On each side of a tracked robot, a sliding plate carries the front idler. An M12 screw, threaded to its head, pushes the plate forward to tension the track. I need the piece on the steel hull that this screw works in.

Datum is the screw's axis, which runs fore and aft, 10 mm out from the hull's wall. A welded guide, 20 mm long fore and aft, ends 12 mm above the axis; your piece goes under it, on the same mid-plane. The plate and its ear slide along the wall. At its rearmost setting the plate's ear comes to 12 mm ahead of that mid-plane. The track's edge is 44 mm outboard of the axis.

Worst push: 12.7 kN, when the drive pulls at its peak in reverse. Mud and water all year. 400 a year.

The push acts 10 mm off the wall, so this is a short, thick bracket. I cut it from 20 mm S355 plate by laser and weld it to the hull. At 20 mm it matches the guide and leaves 2 mm to the plate's ear.

The M12 thread runs through the full 20 mm, well over one diameter. The root on the wall is 36 mm high, from 12 above the axis, where it meets the guide, to 24 below. Bending there is 12,700 x 10 / (36 x 20² / 6) = 53 MPa, which S355 carries easily. Outboard the outline tapers and ends 14 mm from the axis, with the lower corner rounded to 6 mm. It is painted with the hull.

On a square front edge at the wall, a fillet weld would stand in the 2 mm that the ear needs: one of 4 mm stops the plate 2 mm short of its rearmost setting. So that edge has a bevel of 3 mm at 45 degrees, which is welded full and ground flush. The rear edge has the same bevel, also welded full, so that one piece fits left and right. The front weld takes the pull of the bending, about 12,700 x 10 / 17 = 7.5 kN, or 69 MPa over 3 x 36 mm. Both grooves end only 1 mm from the thread, which the heat can distort, so an M12 tap must be run through after welding.

The ear also reaches up in front of the guide, with the same 2 mm between them. I ask the guide's designer for the same bevel of 3 mm on its front edge at the wall, welded full and ground flush; a fillet weld there would stop the plate just as short.

The model, in build123d:

```python
"""Jack lug, lying on one face: z is the screw's axis, x points outboard and y up."""

import math
from build123d import *

TENSION_T = 20
CLAW_T = 20
BEVEL = 3  # for the welds to the hull; the front one is ground flush, to clear the plate's ear
LOW = (Align.CENTER, Align.CENTER, Align.MIN)
CUT = Mode.SUBTRACT


def outline(points, plane=Plane.XY):
    """A face through corners (u, v) or (u, v, corner radius)."""
    spots, corners = [Vector(*p[:2]) for p in points], []
    for k, p in enumerate(spots):
        if len(points[k]) < 3:
            corners.append([p])
            continue
        back, on = (spots[k - 1] - p).normalized(), (spots[(k + 1) % len(spots)] - p).normalized()
        half, r = math.acos(back.dot(on)) / 2, points[k][2]
        corners.append([p + back * (r / math.tan(half)), p + (back + on).normalized() * (r / math.sin(half) - r), p + on * (r / math.tan(half))])
    edges = []
    for before, corner in zip(corners[-1:] + corners, corners):
        edges.append(Edge.make_line(before[-1], corner[0]))
        if len(corner) == 3:
            edges.append(Edge.make_three_point_arc(*corner))
    return plane * Face(Wire(edges))


def rounds(plane, points, d, height, mode=Mode.ADD):
    """Round bosses that stand on a plane; a negative height goes into it."""
    with Locations(*[plane.location * Pos(*p, min(height, 0)) for p in points]):
        Cylinder(d / 2, abs(height), align=LOW, mode=mode)


def holes(plane, points, d, depth):
    """Holes that go into a face. Those of a thread's size are tapped."""
    rounds(plane, points, d, -depth, CUT)


def top(z):
    return Plane.XY.offset(z)


def plate(face, t, mode=Mode.ADD):
    """Sheet of thickness t on an outline in the xy plane."""
    extrude(face, t, dir=(0, 0, 1), mode=mode)


x = -TENSION_T / 2
with BuildPart() as p:
    plate(outline([(x, -24), (14, -14, 6), (14, 12), (x, 12)]), CLAW_T)
    chamfer(p.edges().filter_by(Axis.Y).group_by(Axis.X)[0], BEVEL)  # front and rear, so that one piece fits both sides
    holes(top(CLAW_T), [(0, 0)], 12, CLAW_T)

result = p.part
```
